The elbow joins a robot arm's third joint to its forearm tube, at a right angle. 50 a year, painted, indoors.

Datum: the joint's axis is z, the forearm's axis is x, and they cross at 0. The joint's flange, Ø105.9, enters from above. It has ten radial M4 threads at z = 49.5, the first 18° from x. The joint's turning housing begins at z = 55.5. A rubber band with a bore just under 115 mm covers the screws, over 10 mm of height.

The forearm tube, Ø74, is bored to 68.5 mm for 29 mm at its end and starts at x = 88. Two Ø4 cross pins at x = 102, along y, secure it. A rubber trim ring, bore 71 and 3 mm long, sits before the tube.

Wires pass from flange to tube inside. A collision can put 207 N m about z through the part. Keep it light; it hangs on the shoulder.

This is a hollow bend between two round ends of different size. Milling it from solid would waste most of a block and could not reach the inside, so I cast it in A356 with a sand core and machine only the ends.

The upper end is a neck, 115 mm outside and 106 inside, 10 mm high up to z = 54.5, which clears the housing by 1 mm. Ten countersunk radial holes bring the M4 heads below the band.

The other end has a 3 mm step of Ø71 for the trim ring, then a spigot of Ø68.4, 28 mm long. That leaves 0.05 mm of glue all round in the tube. Its bore is 60 mm. At the pin holes, which lie in the most stressed fibres, 207 N m gives about 207,000 / 11,800 = 18 MPa before local peaks, low for A356.

Between the ends the wall is 5 to 6 mm, thicker toward both machined faces. The wires have the whole inside.

CAD program (CadQuery, mm):

```python
"""Elbow."""

import math
import cadquery as cq

ELBOW_IN = 121.5
GAP = 1
SUNK = 0.2
TUBE_BOND = 0.05
LARGE_BOTTOM, LARGE_BRANCH_D = -66, 118
LARGE_NECK, LARGE_NECK_D, LARGE_SPIGOT = 10, 115, 106
LARGE_M, LARGE_COUPLERS = 4, 10
SMALL_NECK_D = 71
FORE_TUBE = 74
TUBE_LAP = 28
LAP_T, DOWEL, DOWEL_ANGLES = 2.75, (4, 8), (90, 270)  # wall of a tube's bored ends, and the pins that clock each lap and back up its glue
ELBOW_END, ELBOW_RING, ELBOW_WALL = 85, 3, 6
ELBOW_TOP = ELBOW_IN + LARGE_BOTTOM - GAP
ELBOW_ROWS = [((59, 44.5), (-59, 44.5), 59), ((60, 42), (-57, 20), 57), ((62, 40), (-46, -6), 53), ((65, 39), (-23, -27), 47),
              ((69, 38), (12, -37), 42), ((75, 37.5), (50, -38), 39), ((ELBOW_END, 37), (ELBOW_END, -37), 37)]
CLEAR = {4: 4.5}


def polar(r, angle):
    return r * math.cos(math.radians(angle)), r * math.sin(math.radians(angle))


ELBOW_SHOULDER = ELBOW_TOP - LARGE_NECK
ELBOW_BORE = FORE_TUBE - 14


def elbow_body(walls):
    """The bend, lofted through its sections, each drawn in by its wall."""
    rims = []
    for (inner, outer, half), wall in zip(ELBOW_ROWS, walls):
        a, b = cq.Vector(inner[0], 0, inner[1]), cq.Vector(outer[0], 0, outer[1])
        across = (a - b).normalized() * ((a - b).Length / 2 - wall)
        wide = cq.Vector(0, half - wall, 0)
        points = [(a + b) * 0.5 + across * u + wide * v for u, v in (polar(1, 15 * k) for k in range(13))]
        tangents = [wide * (math.pi / 12), wide * (-math.pi / 12)]
        rims.append(cq.Edge.makeSpline(points, tangents=tangents, parameters=list(range(13)), scale=False))
    loft = cq.Solid.makeLoft([cq.Wire.assembleEdges([rim]) for rim in rims])
    side = cq.Workplane(obj=loft).faces("%BSPLINE").val()
    ends = [cq.Face.makeFromWires(cq.Wire.assembleEdges([rim, rim.mirror("XZ")])) for rim in (rims[0], rims[-1])]
    return cq.Solid.makeSolid(cq.Shell.makeShell([side, side.mirror("XZ"), *ends])).fix()


def elbow_room():
    return elbow_body([(LARGE_BRANCH_D - LARGE_SPIGOT) / 2 + 3, ELBOW_WALL + 1.5, *[ELBOW_WALL] * 3, ELBOW_WALL + 1, (FORE_TUBE - ELBOW_BORE) / 2 + 2])


lap = FORE_TUBE / 2 - LAP_T - TUBE_BOND
neck_r, spigot_r = LARGE_NECK_D / 2, LARGE_SPIGOT / 2

neck = (
    cq.Workplane("XZ", origin=(0, 0, ELBOW_SHOULDER))
    .polyline([
        (spigot_r, 0),
        (neck_r, 0),
        (neck_r, LARGE_NECK),
        (spigot_r + 0.5, LARGE_NECK),
        (spigot_r, LARGE_NECK - 0.5),
    ])
    .close()
    .revolve(360, (0, 0, 0), (0, 1, 0))
)
mouth = (
    cq.Workplane("XY", origin=(ELBOW_END, 0, 0))
    .polyline([
        (0, ELBOW_BORE / 2),
        (0, SMALL_NECK_D / 2),
        (ELBOW_RING, SMALL_NECK_D / 2),
        (ELBOW_RING, lap),
        (ELBOW_RING + TUBE_LAP - 0.5, lap),
        (ELBOW_RING + TUBE_LAP, lap - 0.5),
        (ELBOW_RING + TUBE_LAP, ELBOW_BORE / 2),
    ])
    .close()
    .revolve(360, (0, 0, 0), (1, 0, 0))
)
part = (
    cq.Workplane(obj=elbow_body([0] * len(ELBOW_ROWS)))
    .cut(cq.Workplane(obj=elbow_room()))
    .union(neck)
    .union(mouth)
)

# Countersunk holes round a neck, under its band. They are radial, for a straight driver
sink = 2.24 * LARGE_M + 2 * SUNK
screw_z = ELBOW_SHOULDER + LARGE_NECK / 2
inward = cq.Vector(-1, 0, 0)
screw = cq.Solid.makeCylinder(
    CLEAR[LARGE_M] / 2, neck_r - spigot_r + 1, cq.Vector(neck_r, 0, screw_z), inward
).fuse(
    cq.Solid.makeCone(sink / 2 + 1, 0.5, sink / 2 + 0.5, cq.Vector(neck_r + 1, 0, screw_z), inward)
)
for k in range(LARGE_COUPLERS):
    angle = 360 * (k + 0.5) / LARGE_COUPLERS
    part = part.cut(cq.Workplane(obj=screw.rotate(cq.Vector(0, 0, 0), cq.Vector(0, 0, 1), angle)))

for angle in DOWEL_ANGLES:
    y = math.sin(math.radians(angle))
    dowel = cq.Solid.makeCylinder(
        DOWEL[0] / 2,
        lap - ELBOW_BORE / 2 + 0.5,
        cq.Vector(ELBOW_END + ELBOW_RING + TUBE_LAP / 2, lap * y, 0),
        cq.Vector(0, -y, 0),
    )
    part = part.cut(cq.Workplane(obj=dowel))

result = part
```
